A mower's front bumper must slide back 6 mm without locking, even when it is hit at its end. This piece is its only long guide.

Take x along the slide, with zero at the front axle and positive to the rear, bumper out. The moulded ASA bumper beam has a blind socket from x −103.5, where it is 12.04 mm across, to x −132.5, where it is 11.44. An M4 × 10 screw comes through its 2.5 mm floor from the front.

Two acetal bushes, 12.1 mm in bore, sit in fixed steel sheets: one from x −97 to −93, the other from 42.2 to 46.2. Behind the second one there is free room to x 65.

Worst load: 100 N along x, 200 mm to one side of the axis. The place is open to water and grit. 50,000 a year.

The side hit gives 100 × 0.2 = 20 N m. At the socket's mouth, where the rod is 12 mm across, that is 20,000 / 170 = 118 MPa, which stainless 303 carries. It also resists rust and cuts freely.

Bright bar already has the sliding diameter, so only the ends are turned. The rod is 182.5 mm long. Its rear end stands 3.8 mm behind the second bush, so it stays in it at both ends of the stroke.

The front 29 mm taper from 12 to 11.4 mm, to match the drafted socket. One M4 screw in a 10 mm deep thread pulls its end onto the socket's floor. The moment presses on the plastic with about 6 × 20,000 / (12 × 29²) = 12 MPa.

At full stroke the taper ends 0.5 mm before the front bush, so only the full diameter slides. Chamfers of 1 mm at both ends ease assembly.

The part in CadQuery (millimetres):

```python
"""Bumper rod. z runs to the rear from its front end, which lies at x -132.5 with the bumper out."""

import cadquery as cq

SLIDE_D = 12
SLIDE_X = (-132.5, 50)
SLIDE_BOSS = (19, -135, -103.5)
SLIDE_TIP, SLIDE_CONE = 11.4, SLIDE_BOSS[2] - SLIDE_X[0]  # the rod's front end tapers as its socket does


def turned(profile):
    """A section (radius, z) revolved about z."""
    return cq.Workplane("XZ").polyline(profile).close().revolve(360, (0, 0, 0), (0, 1, 0))


SLIDE_LENGTH, SLIDE_TAPS = SLIDE_X[1] - SLIDE_X[0], (4, 10)
PITCH = {3: 0.5, 4: 0.7}


def tapped(d, deep, run_out=3):
    """Each thread at its major diameter, and the core hole that goes on for so many pitches."""
    core = d - PITCH[d]
    end = deep + run_out * PITCH[d]
    return turned([(0, -0.5), (d / 2, -0.5), (d / 2, deep), (core / 2, deep), (core / 2, end), (0, end + 0.3 * core)])


r, tip = SLIDE_D / 2, SLIDE_TIP / 2
rod = turned([
    (0, 0),
    (tip - 1, 0),
    (tip, 1),
    (r, SLIDE_CONE),
    (r, SLIDE_LENGTH - 1),
    (r - 1, SLIDE_LENGTH),
    (0, SLIDE_LENGTH),
]).cut(tapped(*SLIDE_TAPS))

result = rod
```
